- Backbone of a robot hand, 300 a year, dry indoor use. Heights run from the wrist collar's lower face, other sizes from the wrist axis.
- Collar: top at 16; its tenon, 21 wide, lies 17 behind the axis and reaches up to 34.
- Two finger drives stand on the top, at height 115, sunk 1 into it, 31 to each side. Footprint 18 wide, from 12.7 in front to 16 behind. Their 16 mm motors, 3.5 in front, hang down to 83.9.
- Thumb block: turns 90 degrees each way about a vertical axis 7.5 in front, and must be stopped there. Back radius 19.5, heights 18 to 77. Its needle bearing, 12 × 8, tops out at 87.7; its 16.3 mm wheel is centred at 92.9.
- Thumb drive above the block: 41 wide, 27 deep, heights 83.9 to 113.3.
- Circuit board, 72 × 22, at the back; five 2 mm leads.
- Back cover: let in 3 deep, from 17 to 20 behind the axis; covers the back from height 70 to the top, with a tongue 21 wide down to 34; six M2 screws.
- Palm pad's carrier: lies on the front face, 14.5 in front, heights 84 to 114.5; two 2.2 mm tapping screws from inside, 24.5 to each side at 99.5.
- Loads: 12 N backward on each fingertip at 208; 30 N on the palm.
- At most 100 wide.

Everything here needs true positions relative to everything else, so I mill one piece from 6061-T6 and anodise it. At 300 a year a casting tool would not pay, and the seats would need machining anyway.

The thumb block sets the shape. Its recess lies 20 mm behind the swivel axis, 0.5 mm clear of the block's back, and two raised pads catch the block's flat sides at the ends of travel. That leaves a 4.5 mm wall in the middle of the waist, and 1.8 mm under the channel for the leads. Two fingertips at 12 N bend it with 24 × 172 = 4,100 N mm at height 36. Counted without the channel, as a plain strip 33 × 4.5 mm, it sees 37 MPa.

The needle bearing sits in a boss close under the wheel, which keeps the wheel's overhang short. The front wall is cut through at the wheel, whose rim reaches 1.15 mm past it, into a hollow 1.35 mm deep in the pad's carrier. Motors hang in 16.5 mm bores with a slot beside each for the lead. Pocket corners of about 3.2 mm suit a 6 mm cutter; the lead channel and the slots, 5.4 and 5.2 mm wide, take a 5 mm one.

CAD program (build123d, mm):

```python
"""Palm frame."""

from collections import namedtuple
from functools import cache
from math import acos, atan2, cos, degrees, dist, radians, sin, tan
from build123d import *

def spot(centre, radius, angle):
    return (centre[0] + radius * cos(radians(angle)), centre[1] + radius * sin(radians(angle)))


def heading(start, end):
    return degrees(atan2(end[1] - start[1], end[0] - start[0]))


FINGER_X, ROOT_Y, ROOT_Z = 31, -5, 133
SWIVEL_Y = -7.5
LINK_PIN = 2
RUNNING = 0.03
MOTOR_D = 16
LEAD_SLOT = 5.2
SPUR_MODULE = 0.5
PINION_TEETH = 17
GEAR_TEETH = 27
WORM_MODULE = 0.5
WORM_D = 10
WHEEL_TEETH = 30
WHEEL_PITCH = WORM_MODULE * WHEEL_TEETH / 2
WORM_Y = WORM_D / 2 + WHEEL_PITCH
MOTOR_Y = WORM_Y - SPUR_MODULE * (PINION_TEETH + GEAR_TEETH) / 2
Bearing = namedtuple("Bearing", "bore outside width flange lip", defaults=(0, 0))
NEEDLE_BEARING_BORE, NEEDLE_BEARING_OD, NEEDLE_BEARING_L = 8, 12, 8  # HK0808, 2750 N static; 20 N on the side of the thumb's tip load it with 390 N
CUP_PRESS = 0.03  # a drawn cup takes an R6 seat in aluminium, and no shoulder
UPPER_BEARING = Bearing(NEEDLE_BEARING_BORE, NEEDLE_BEARING_OD, NEEDLE_BEARING_L)
BASE_FOOT = -18
MOUNT_X = 9
MOUNT_FRONT = -7.7
MOUNT_BACK = 21
MOUNT_SUNK = 1
MOUNT_CORNER = 3.2
MOUNT_SCREWS = (5.8, 16.5)
BASE_SCREWS = (7.9, 7.8)
COLLAR_HIGH = 16
PALM_FRONT, PALM_BACK, COVER_BACK, PALM_BEVEL = -14.5, 17, 20, 2
PALM_TOP = ROOT_Z + BASE_FOOT
RECESS_TOP, RECESS_BACK, LUG_BOTTOM, COVER_FOOT = 82, 12.5, 79.5, 70
PALM_SIDE = ((43, PALM_TOP), (43, 106), (40.6, RECESS_TOP), (36.6, 62))
PALM_WAIST = ((36.6, 62), (27.4, 53.4), (22, 46), (19, 36), (16.4, COLLAR_HIGH))
ROOM_FLOOR, ROOM_ROOF, ROOM_FRONT, CHANNEL_FLOOR, BOARD_ROOF = 83.6, 113.5, -12.5, 14.3, 112.6
BOSS_X, BOSS_BACK, BOSS_TOP = 7.6, 0, 87.7  # carries the upper bearing, close under the wheel
LEDGE_Y = 14.8
BOARD_SIZE = (72, 22)
BOARD_SCREWS = [(side * 33.7, 104) for side in (-1, 1)]
PLUG_X = {"left finger": -27.5, "swivel": -15.5, "thumb": 15.5, "right finger": 27.5}
COVER_SCREWS = [(side * x, z) for side in (-1, 1) for x, z in ((38.7, 104), (33, 75), (6.5, 40))]
TENON_X = 10.5
TENON_SCREWS = [(side * 6.5, z) for side in (-1, 1) for z in (20.5, 29.5)]
CHANNEL_X = 2.7
SWIVEL_STOPS = (13.5, 18.5, 62, 70)  # pads on which the block's sides land, and on which the swivel is homed
CARRIER_SCREWS = (24.5, 99.5)
BLOCK_X = 19.5
WHEEL_Z = 92.9
BRACKET_FEET, BRACKET_PIN_Z = (-11.6, 13.2), 87
Drilling = namedtuple("Drilling", "at way d depth through ream tap sink bore both", defaults=(False, False, 0, 0, None, False))
COARSE = {1.6: 0.35, 2: 0.4, 2.5: 0.45, 3: 0.5}
NORTH = (0, 1, 0)
SOUTH = (0, -1, 0)
UP = (0, 0, 1)
DOWN = (0, 0, -1)
SINK = {2: 4.5, 2.5: 5.6, 3: 6.8}  # for countersunk heads


def drill(holes):
    """Cuts the holes out of the part that is being built."""
    for hole in holes:
        r = hole.d / 2
        core = r - COARSE[hole.d] / 2 if hole.tap else r
        if hole.bore:
            wall = [(hole.bore[0] / 2, 0), (hole.bore[0] / 2, hole.bore[1]), (r, hole.bore[1])]
        else:
            wall = [(hole.sink / 2, 0), (r, hole.sink / 2 - r)] if hole.sink else [(r, 0)]
        if hole.tap and hole.tap < hole.depth:
            wall += [(r, hole.tap), (core, hole.tap), (core, hole.depth)]
        elif hole.both:
            wall += [(r, hole.depth + r - hole.sink / 2), (hole.sink / 2, hole.depth)]
        else:
            wall += [(r, hole.depth)]
        point = hole.depth + (0 if hole.through else core / tan(radians(59)))
        section = outline((0, -0.5), (wall[0][0], -0.5), *wall, (0, point))
        add(Plane(hole.at, z_dir=hole.way) * Solid.revolve(Plane.XZ * section, 360, Axis.Z), mode=Mode.SUBTRACT)


def outline(*points):
    """A polygon; a third number rounds its corner."""
    with BuildSketch() as shape:
        Polygon(*[point[:2] for point in points], align=None)
    return eased(shape.sketch, *[point for point in points if len(point) > 2])


def eased(shape, *corners):
    """Rounds the corners that lie nearest to the given places (x, y, radius)."""
    face = shape.face()
    for x, y, radius in corners:
        face = face.fillet_2d(radius, [face.vertices().sort_by_distance((x, y, 0))[0]])
    return face


def belt(*wheels):
    """The outline of a belt laid anticlockwise round wheels (x, y, radius); a radius of 0 is a corner."""
    normals = [heading(a, b) - degrees(acos((a[2] - b[2]) / dist(a[:2], b[:2]))) for a, b in zip(wheels, wheels[1:] + wheels[:1])]
    with BuildSketch() as shape:
        with BuildLine():
            for k, (wheel, following) in enumerate(zip(wheels, wheels[1:] + wheels[:1])):
                if wheel[2]:
                    CenterArc(wheel[:2], wheel[2], normals[k - 1], (normals[k] - normals[k - 1]) % 360)
                Line(spot(wheel, wheel[2], normals[k]), spot(following, following[2], normals[k]))
        make_face()
    return shape.face()


def panel(x0, x1, y0, y1, radius=0):
    return outline(*[(x, y, radius) if radius else (x, y) for x, y in ((x0, y0), (x1, y0), (x1, y1), (x0, y1))])


def disc(centre, radius):
    return Face(Wire.make_circle(radius, Plane((*centre, 0))))


def mirrored(half):
    """The points of a right half, and then those of its left twin."""
    return [*half, *[(-point[0], *point[1:]) for point in reversed(half)]]


def along_y(shape, start, end, mode=Mode.ADD):
    extrude(Plane.XZ.offset(-start) * shape, end - start, dir=NORTH, mode=mode)


def along_z(shape, start, end, mode=Mode.ADD):
    extrude(Plane.XY.offset(start) * shape, end - start, dir=UP, mode=mode)


def mount_plan(play=RUNNING):
    """The pocket that takes a motor mount; without play, the mount itself."""
    return panel(-MOUNT_X - play, MOUNT_X + play, MOUNT_FRONT - play, MOUNT_BACK + play, MOUNT_CORNER + play)


def palm_outline(inset=0):
    """The palm seen from the front, its sides drawn in by inset."""
    side, waist = ([(x - inset, z) for x, z in points] for points in (PALM_SIDE, PALM_WAIST))
    with BuildSketch() as shape:
        with BuildLine():
            Polyline(*side)
            Spline(*waist)
            mirror(about=Plane.YZ)
            Line(side[0], (-side[0][0], side[0][1]))
            Line(waist[-1], (-waist[-1][0], waist[-1][1]))
        make_face()
    return shape.face()


@cache
def palm_skin():
    """Frame and back cover as one body, bevelled along the front and back of its sides."""
    stations = ((PALM_FRONT, 1.2), (PALM_FRONT + 1.2, 0), (COVER_BACK - PALM_BEVEL, 0), (COVER_BACK, PALM_BEVEL))
    return Solid.make_loft([(Plane.XZ.offset(-y) * palm_outline(inset)).outer_wire() for y, inset in stations], ruled=True)


FRAME_BACK_HOLES = [
    *[Drilling((x, LEDGE_Y, z), SOUTH, 2, 5.5, tap=4.7) for x, z in BOARD_SCREWS],
    *[Drilling((x, PALM_BACK, z), SOUTH, 2, 4.6, tap=3.8) for x, z in COVER_SCREWS if z > COVER_FOOT],
    *[Drilling((x, PALM_BACK, z), SOUTH, d, PALM_BACK - RECESS_BACK, through=True, tap=PALM_BACK - RECESS_BACK)
      for d, places in ((2, COVER_SCREWS), (3, TENON_SCREWS)) for x, z in places if z < COVER_FOOT],
]
FRONT_WALL = ROOM_FRONT - PALM_FRONT
BRACKET_SCREW_HOLES = [Drilling((x, PALM_FRONT, WHEEL_Z), NORTH, 2.7, FRONT_WALL, through=True, sink=SINK[2.5]) for x in BRACKET_FEET]
FRAME_FRONT_HOLES = [
    *[Drilling((side * CARRIER_SCREWS[0], PALM_FRONT, CARRIER_SCREWS[1]), NORTH, 2.4, FRONT_WALL, through=True) for side in (-1, 1)],
    *[Drilling((x, PALM_FRONT, BRACKET_PIN_Z), NORTH, LINK_PIN + RUNNING, FRONT_WALL, through=True, ream=True) for x in BRACKET_FEET], *BRACKET_SCREW_HOLES,
]
SEAT_HOLES = ((MOUNT_SCREWS, 2.5, 5.4, 4.5), (BASE_SCREWS, 2, 5.9, 5.1))  # in a mount's seat: place, thread, depth, and depth of the thread
FRAME_TOP_HOLES = [Drilling((finger * FINGER_X + side * x, ROOT_Y + y, PALM_TOP - MOUNT_SUNK), DOWN, d, depth, tap=tap) for (x, y), d, depth, tap in SEAT_HOLES for finger in (-1, 1) for side in (-1, 1)]
FRAME_BEARING_HOLE = Drilling((0, SWIVEL_Y, LUG_BOTTOM), UP, UPPER_BEARING.outside - CUP_PRESS, BOSS_TOP - LUG_BOTTOM, through=True, ream=True, sink=UPPER_BEARING.outside + 0.6)


def wheel_window():
    return panel(-7.3, 7.3, BOSS_TOP, WHEEL_Z + 14, 3.2)


def cover_bed(foot, play=0):
    """The palm's back is sunk for the cover, and down its middle for the cover's tongue and the collar's tenon."""
    half = TENON_X + RUNNING - play
    return outline(*mirrored([(half, foot), (half, COVER_FOOT + play, 3.2 + play), (50, COVER_FOOT + play), (50, PALM_TOP - play / 2)]))


def lead_slot(reach):
    """Beside a motor's bore, in a digit's frame, out to that distance from its axis."""
    return belt((0, MOTOR_Y, LEAD_SLOT / 2), (0, MOTOR_Y + reach - LEAD_SLOT / 2, LEAD_SLOT / 2))


with BuildSketch() as recess:
    with BuildLine():
        Polyline((45, 4), (45, PALM_FRONT), (-45, PALM_FRONT), (-45, 4))
        floor = Line((-25, RECESS_BACK), (25, RECESS_BACK))
        TangentArc(floor @ 1, (45, 4), tangent=(1, 0))
        TangentArc(floor @ 0, (-45, 4), tangent=(-1, 0))
    make_face()
lug = outline(*mirrored([(10.5, LUG_BOTTOM), (12.5, RECESS_TOP, 3.2), (16, RECESS_TOP), (16, RECESS_TOP + 1)]))
room = outline(*mirrored([(30.5, ROOM_FLOOR, 3.2), (30.5, 106, 3.2), (21.6, 106), (21.6, ROOM_ROOF, 3.1)]))
boss = outline(*mirrored([(BOSS_X + 4, ROOM_FLOOR - 1), (BOSS_X + 4, ROOM_FLOOR), (BOSS_X, ROOM_FLOOR, 3.1), (BOSS_X, BOSS_TOP)]))
channel = outline((-CHANNEL_X, COLLAR_HIGH), (CHANNEL_X, COLLAR_HIGH), (CHANNEL_X, COVER_FOOT - 6), (PLUG_X["thumb"] + CHANNEL_X, RECESS_TOP - 2, 3.2),
                  (PLUG_X["thumb"] + CHANNEL_X, ROOM_FLOOR + 2), (-CHANNEL_X, ROOM_FLOOR + 2))
stop, finger_slot = panel(*SWIVEL_STOPS, 1), lead_slot(12.5)
with BuildPart() as frame:
    add(palm_skin())
    along_y(cover_bed(COLLAR_HIGH), PALM_BACK, COVER_BACK, Mode.SUBTRACT)
    along_z(recess.sketch, COLLAR_HIGH, RECESS_TOP, Mode.SUBTRACT)
    along_y(lug, PALM_FRONT, RECESS_BACK)
    for pad in (stop, stop.mirror(Plane.YZ)):
        along_y(pad, SWIVEL_Y + BLOCK_X, RECESS_BACK)
    # Rooms for the drives, the board and the leads
    along_y(room, ROOM_FRONT, PALM_BACK, Mode.SUBTRACT)
    along_y(panel(-BOARD_SIZE[0] / 2 - 0.5, BOARD_SIZE[0] / 2 + 0.5, ROOM_FLOOR, BOARD_ROOF, 3.2), LEDGE_Y, PALM_BACK, Mode.SUBTRACT)
    along_y(channel, CHANNEL_FLOOR, PALM_BACK, Mode.SUBTRACT)
    along_y(boss, ROOM_FRONT, BOSS_BACK)
    along_y(wheel_window(), PALM_FRONT, ROOM_FRONT, Mode.SUBTRACT)
    for x in (-FINGER_X, FINGER_X):
        along_z(Pos(x, ROOT_Y) * mount_plan(), PALM_TOP - MOUNT_SUNK, PALM_TOP, Mode.SUBTRACT)
        along_z(disc((x, ROOT_Y + MOTOR_Y), MOTOR_D / 2 + 0.25), ROOM_FLOOR, PALM_TOP, Mode.SUBTRACT)
        along_z(Pos(x, ROOT_Y) * finger_slot, ROOM_FLOOR + 0.6, PALM_TOP, Mode.SUBTRACT)
    drill([*FRAME_BACK_HOLES, *FRAME_FRONT_HOLES, *FRAME_TOP_HOLES, FRAME_BEARING_HOLE])

result = frame.part
```
